On 5.5 to 6 bar of air, this piston frees the tool in a machining spindle: it pushes a collar down 6 mm against 11 kN of springs, with about 5 kN to spare to knock the taper loose. It works in a 210 mm iron cylinder closed by a 20 mm web with a 70 mm hole and an air inlet 88 mm off the axis; from the web's underside the collar, 76 mm across, lies 31 mm down, and the head's face, which ends the stroke, 72 mm. Collar and 50 mm shaft, which runs up through the piston, turn at 12,000 rpm, so a wave spring on the head's face (158 to 176 mm across, 80 mm free, 12 N/mm) lifts it 1 mm clear; a switch 29 mm above the web's underside and 36 mm off the axis watches this, and 120 are needed a year.

At 5.5 bar, a 210 mm rim round a 70 mm hub gives π/4 x (210² - 70²) x 0.55 = 16.9 kN. That covers 11 kN of clamp springs and 12 x (80 - 35) = 540 N of return spring, and leaves about 5 kN.

A skirt under the 28 mm disc surrounds the return spring and lands on the head after 7 mm: 1 mm of gap and 6 mm of work. The head then takes the surplus force. A 90 mm land holds the rest of the disc 2 mm off the web, so air from the inlet spreads over the whole ring. The hub stays in the web's hole through the stroke, and its top drops past the switch's axis. Its 54 mm bore clears the turning shaft by 2 mm all round.

Rim and hub each have an O-ring groove. I turn the piston from 6061-T6, about 3.2 kg where steel would weigh 9.2 kg, and hard anodise it because both faces slide on iron.

The model, in build123d:

```python
"""Release piston, hub up. z = 0 is the spindle's nose; the web's underside is at z = 436."""

import math
from build123d import *

TABLE_Z = 800
NOSE_Z = TABLE_Z + 742  # the head stands at the top of its travel
HEAD_Z = (NOSE_Z + 118, NOSE_Z + 368)
SHAFT_END_D = 50
DRAWBAR_STROKE = 6
RELEASE_GAP = 1
RELEASE_PIN_Z = 394
RELEASE_COLLAR = (76, 22)
RELEASE_BORE, RELEASE_HUB, RELEASE_WEB_Z, RELEASE_SEAL_Z = 210, 70, (436, 456), (423, 450)  # 18.5 kN at 6 bar, 16.9 kN at 5.5
STOOL_SPIGOT = (220, 4)
STOOL_Z = HEAD_Z[1] - NOSE_Z
ADD = Mode.ADD
CUT = Mode.SUBTRACT
SIDES = (-1, 1)


def either(*offsets, about=0):
    return [about + s * v for v in offsets for s in SIDES]


def oblong(us, vs, r=0):
    return [(us[0], vs[0], r), (us[1], vs[0], r), (us[1], vs[1], r), (us[0], vs[1], r)]


def outline(points):
    """A face within the corners (u, v), rounded where a radius follows."""
    if sum(p[0] * q[1] - q[0] * p[1] for p, q in zip(points, [*points[1:], points[0]])) < 0:
        points = points[::-1]
    corners, turns = [Vector(p[0], p[1]) for p in points], []
    for k, corner in enumerate(corners):
        r = points[k][2] if len(points[k]) > 2 else 0
        a, b = (corners[k - 1] - corner).normalized(), (corners[(k + 1) % len(corners)] - corner).normalized()
        half = math.radians(a.get_angle(b)) / 2
        turns.append([corner + a * (r / math.tan(half)), corner + (a + b).normalized() * (r / math.sin(half) - r), corner + b * (r / math.tan(half))] if r else [corner])
    edges = []
    for turn, after in zip(turns, [*turns[1:], turns[0]]):
        if len(turn) == 3:
            edges.append(Edge.make_three_point_arc(*turn))
        if (turn[-1] - after[0]).length > 1e-6:
            edges.append(Edge.make_line(turn[-1], after[0]))
    return Face(Wire(edges))


def turned(profile, mode=ADD):
    """Revolves a profile of (diameter, z) about z."""
    revolve(Plane.XZ * outline([(p[0] / 2, *p[1:]) for p in profile]), Axis.Z, mode=mode)


RELEASE_SEALS = [(RELEASE_BORE - 5, RELEASE_SEAL_Z[0]), (RELEASE_HUB - 5, RELEASE_SEAL_Z[1])]
RETURN_SPRING_Z = (STOOL_Z - STOOL_SPIGOT[1], RELEASE_PIN_Z + RELEASE_COLLAR[1] / 2 + RELEASE_GAP)

(floor, crown), web, top = RETURN_SPRING_Z, RELEASE_WEB_Z[0], RELEASE_WEB_Z[1] + 12
disc, skirt, hub, bore, low = RELEASE_BORE - 0.15, RELEASE_BORE - 20, RELEASE_HUB - 0.08, SHAFT_END_D + 4, floor + RELEASE_GAP + DRAWBAR_STROKE
with BuildPart() as piston:
    turned([(bore, crown), (skirt, crown), (skirt, low), (disc, low), (disc, web - 3), (disc - 2, web - 2), (90, web - 2), (90, web), (hub, web), (hub, top - 1), (hub - 2, top), (bore, top)])
    for d, z in RELEASE_SEALS:
        turned(oblong((d, d + 6), either(2, about=z)), CUT)

result = piston.part
```
